This is the backbone of a robot's gripper. Above it stands the motor; below it the jaws slide on two rods. One a year.

Origin on the motor's axis, x along the jaws' travel, y to the rear.
- Motor block on top: M3 threads at (±14.6, ±10).
- Pinion on the motor's shaft, 20 mm across, just below; your part must come off over it.
- Rod supports below: M3 threads at (±90.5, 0) and (±90.5, 41), blocks 6 mm thick.
- Position sensor on top: M3 threads at (4, 54) and (84, 54). Its lever, 4 x 1.2 mm, hangs through and travels 54 mm, centred on x = 44.
- An adjustable M3 screw at (-14.8, 30.5) and an M3 spring anchor at (0, 39).

Toothed racks pass 2 mm below. Jaws and load, 16 N together, hang from the supports.

The neighbours stand on one level or hang from it, so a flat plate does it: 6061 aluminium, laser-cut, 187 x 83 x 4 mm. The length ends flush with the rod supports.

Stiffness is no problem at 4 mm. With 8 N on each end, 73 mm out from the motor block, the plate sags about 0.04 mm. The thickness also gives the adjusting screw and the spring anchor enough thread, so they are tapped straight into it.

With racks only 2 mm below, no head may stand proud there. The motor block's screws are therefore countersunk from underneath, and so are the sensor's. Those for the rod supports go in from above, through plain 3.4 mm holes.

A 21 mm opening lets the plate pass over the pinion. The lever's slot is 4 mm wide and 62 mm long, which leaves 2 mm beyond each end of its travel.

CAD program (FreeCAD, mm):

```python
"""Slide plate. The origin here lies on the top face, 3 mm in front of the motor's axis, so every y is 3 more than in the brief."""

import FreeCAD as App
import Part
from FreeCAD import Vector


def corners(x, y):
    return [Vector(sx * x, sy * y, 0) for sx in (-1, 1) for sy in (-1, 1)]


CLEAR = {2: 2.4, 3: 3.4, 4: 4.5, 5: 5.5}
SINK = 2.24  # head of an ISO 10642 screw over its thread
WRIST_X = 18
SLIDE_T = 4
SLIDE_FRONT = -13
SLIDE_REAR = 70
CAGE_HOLES = corners(14.6, 10)
JAW_MOTOR_Y = 3
SWITCH = (19.8, 10.2, 6.4)
SWITCH_Y = 31
SWITCH_PLUNGER_X = -2.5
SPRING_BAR = Vector(42, -69, 0)
JAW_OPEN = 108
FINGER = (10, 25, 76)
PAD_T = 12
CARRIAGE_L = 33
CARRIAGE_X = PAD_T + FINGER[0] / 2  # its middle, from the gripping face
RODS_Y = (3, 44)
END_X = JAW_OPEN / 2 + CARRIAGE_X + CARRIAGE_L / 2
END_T = 6
JAW_MODULE = 1
JAW_TEETH = 18
JAW_PITCH_R = JAW_MODULE * JAW_TEETH / 2
GAP_POT_Y = 57
GAP_POT_HOLES = 80
GAP_LEVER = (4, 1.2, 19)
GAP_POT_X = CARRIAGE_X + JAW_OPEN / 4
Z = Vector(0, 0, 1)


def hole(radius, point):
    return Part.makeCylinder(radius, SLIDE_T + 2, point - Z * (SLIDE_T + 1))


def countersunk(thread, point):
    head = SINK * thread / 2
    sink = Part.makeCone(head, 0, head, point - Z * SLIDE_T)
    return [hole(CLEAR[thread] / 2, point), sink]


def slot(length, width, centre):
    x, r = length / 2, width / 2
    a, b = Vector(-x, -r, 0), Vector(x, -r, 0)
    c, d = Vector(x, r, 0), Vector(-x, r, 0)
    wire = Part.Wire([
        Part.LineSegment(a, b).toShape(),
        Part.Arc(b, Vector(x + r, 0, 0), c).toShape(),
        Part.LineSegment(c, d).toShape(),
        Part.Arc(d, Vector(-x - r, 0, 0), a).toShape(),
    ])
    cutter = Part.Face(wire).extrude(Z * (SLIDE_T + 2))
    return cutter.translated(centre - Z * (SLIDE_T + 1))


STRIKER, ANCHOR = Vector(SWITCH[2] / 2 - WRIST_X, SWITCH_Y - SWITCH_PLUNGER_X, 0), Vector(0, SPRING_BAR.x, 0)
JAW_MOTOR = Vector(0, JAW_MOTOR_Y, 0)
END_SCREWS = [Vector(side * (END_X + END_T / 2), y, 0) for side in (-1, 1) for y in RODS_Y]
GAP_POT_SCREWS = [Vector(GAP_POT_X + side * GAP_POT_HOLES / 2, GAP_POT_Y, 0) for side in (-1, 1)]

plate = Part.makeBox(
    2 * (END_X + END_T), SLIDE_REAR - SLIDE_FRONT, SLIDE_T,
    Vector(-END_X - END_T, SLIDE_FRONT, -SLIDE_T),
)
plate = plate.makeFillet(1, [e for e in plate.Edges if e.BoundBox.ZLength > SLIDE_T / 2])

cutters = [
    hole(JAW_PITCH_R + JAW_MODULE + 0.5, JAW_MOTOR),
    slot(JAW_OPEN / 2 + GAP_LEVER[0], SLIDE_T, Vector(GAP_POT_X, GAP_POT_Y, 0)),
]
cutters += [hole(CLEAR[3] / 2, point) for point in END_SCREWS]
cutters += [hole(3 / 2, point) for point in (STRIKER, ANCHOR)]
for point in [JAW_MOTOR + corner for corner in CAGE_HOLES] + GAP_POT_SCREWS:
    cutters += countersunk(3, point)

result = plate.cut(cutters).removeSplitter()
Part.show(result)
```
